- Keeps potting resin off two live spring contacts and separates their phases.
- Datum: centre of the circuit board's face; x, y, depth in mm. The board is 44.2 x 24.2.
- Carrier plate on the board: 42.3 x 9.8 x 2.5, centred at y 6.25, to be glued all round. At x 0 two ribs stand on it, from depth 2.5 to 4, and form a groove 1.05 wide and 1.5 high between them, from y 1.8 to 9.
- Varistor discs 20 across, centres x ±10.8, depth 13.5. With their plates they fill y 6.75 to 10.25.
- Spring leaves 8 wide, rooted at x ±10.8, y 2.36, reach depth 21.5. They spring towards the front when released and need a stop that leaves a 3 mm gap to the solder at y 6.45.
- A cable sleeve, 9 bore and 10.4 outside, axis (-5, -5), must stop at depth 20.
- Resin surface at depth 28.3, with 3 of resin over this part.
- Flame-retardant; 138 °C solder inside.
- 50,000 yearly.

Depth is tight: the discs end at 23.5 mm, and the resin allows nothing beyond 25.3 mm. A floor and walls of 0.85 mm bring the cover to 24.8 mm, with 0.45 mm clear under the discs. Glass-filled flame-retardant PBT is stiff enough at that thickness and stands the heat.

The outline is 44.2 x 11.7 mm. The skirt laps the carrier by 2.1 mm and stops 0.4 mm short of the board, which leaves a channel for a bead of glue. Four small ribs on the long walls land on the carrier and set that height; they also stiffen the walls.

The partition runs from wall to wall. It is 0.85 mm thick at its edge, where it enters the groove, and thickens inward with the draft.

The front wall is the leaves' stop, with over 3.5 mm left open to the solder. A fin on its outside ends at depth 20 mm and stops the sleeve. Everything draws straight out of the mould.

CAD program (FreeCAD, mm):

```python
"""Inner cover. Its skirt laps the carrier and stops short of the board, which leaves a channel for the glue all round."""

import math

import FreeCAD as App
import Part
from FreeCAD import Vector

DRAFT = 0.5
BOARD_Z = 30
BOARD_W = 44.2
BOARD_R = 3
BOX_D = 11.7
BOX_Y = 6.25
BOX_WALL = 0.85
GLUE_CHANNEL = 0.4
CARRIER_T = 2.5
COVER_H = 24.8
SEAT_X = 17.5
SEAT_D = 0.5
SLEEVE_BORE = 9
SLEEVE_AT = (-5, -5)
SLEEVE_IN = 10  # up to a rib on the inner cover


def box_outline(z=0, inset=0):
    r = BOARD_R - inset
    x, y = BOARD_W / 2 - BOARD_R, BOX_D / 2 - BOARD_R
    centres = [(x, y), (-x, y), (-x, -y), (x, -y)]
    arcs = [
        Part.makeCircle(r, Vector(cx, BOX_Y + cy, z), Vector(0, 0, 1), 90 * i, 90 * (i + 1))
        for i, (cx, cy) in enumerate(centres)
    ]
    edges = []
    for i, arc in enumerate(arcs):
        following = arcs[(i + 1) % 4]
        edges += [arc, Part.makeLine(arc.Vertexes[-1].Point, following.Vertexes[0].Point)]
    return Part.Wire(edges)


def drafted_box(inset, bottom, radius):
    """Box that narrows from the glue channel down to bottom, with its bottom edges rounded."""
    taper = (-GLUE_CHANNEL - bottom) * math.tan(math.radians(DRAFT))
    box = Part.makeLoft([box_outline(-GLUE_CHANNEL, inset), box_outline(bottom, inset + taper)], True, True)
    return box.makeFillet(radius, [e for e in box.Edges if abs(e.CenterOfMass.z - bottom) < 0.01])


def drafted_rib(x, y, width, depth, z_start, z_end):
    """Rib centred on (x, y) that widens on all sides from z_start to z_end."""
    wires = []
    for z in (z_start, z_end):
        grow = abs(z - z_start) * math.tan(math.radians(DRAFT))
        dx, dy = width / 2 + grow, depth / 2 + grow
        corners = [(-dx, -dy), (dx, -dy), (dx, dy), (-dx, dy), (-dx, -dy)]
        wires.append(Part.makePolygon([Vector(x + px, y + py, z) for px, py in corners]))
    return Part.makeLoft(wires, True, True)


def cover_body():
    stop_y, front = SLEEVE_AT[1] + SLEEVE_BORE / 2, BOX_Y - BOX_D / 2 + BOX_WALL / 2
    body = drafted_box(0, -COVER_H, BOX_WALL)
    # stop for the sleeve
    stop = drafted_rib(
        SLEEVE_AT[0], (stop_y + front) / 2, BOX_WALL, front - stop_y, SLEEVE_IN - BOARD_Z, -GLUE_CHANNEL
    )
    return body.fuse(stop).removeSplitter()


floor_z = BOX_WALL - COVER_H
cover = cover_body().cut(drafted_box(BOX_WALL, floor_z, BOX_WALL / 4))

# partition between the poles, from wall to wall
ribs = [drafted_rib(0, BOX_Y, BOX_WALL, BOX_D - 2 * BOX_WALL, -CARRIER_T, floor_z)]
# ribs that stiffen the long walls and seat on the carrier
seat_y = (BOX_D - 2 * BOX_WALL - SEAT_D) / 2
for x in (-SEAT_X, SEAT_X):
    for y in (BOX_Y - seat_y, BOX_Y + seat_y):
        ribs.append(drafted_rib(x, y, BOX_WALL, SEAT_D, -CARRIER_T, floor_z))

result = cover.multiFuse(ribs).removeSplitter()
Part.show(result)
```
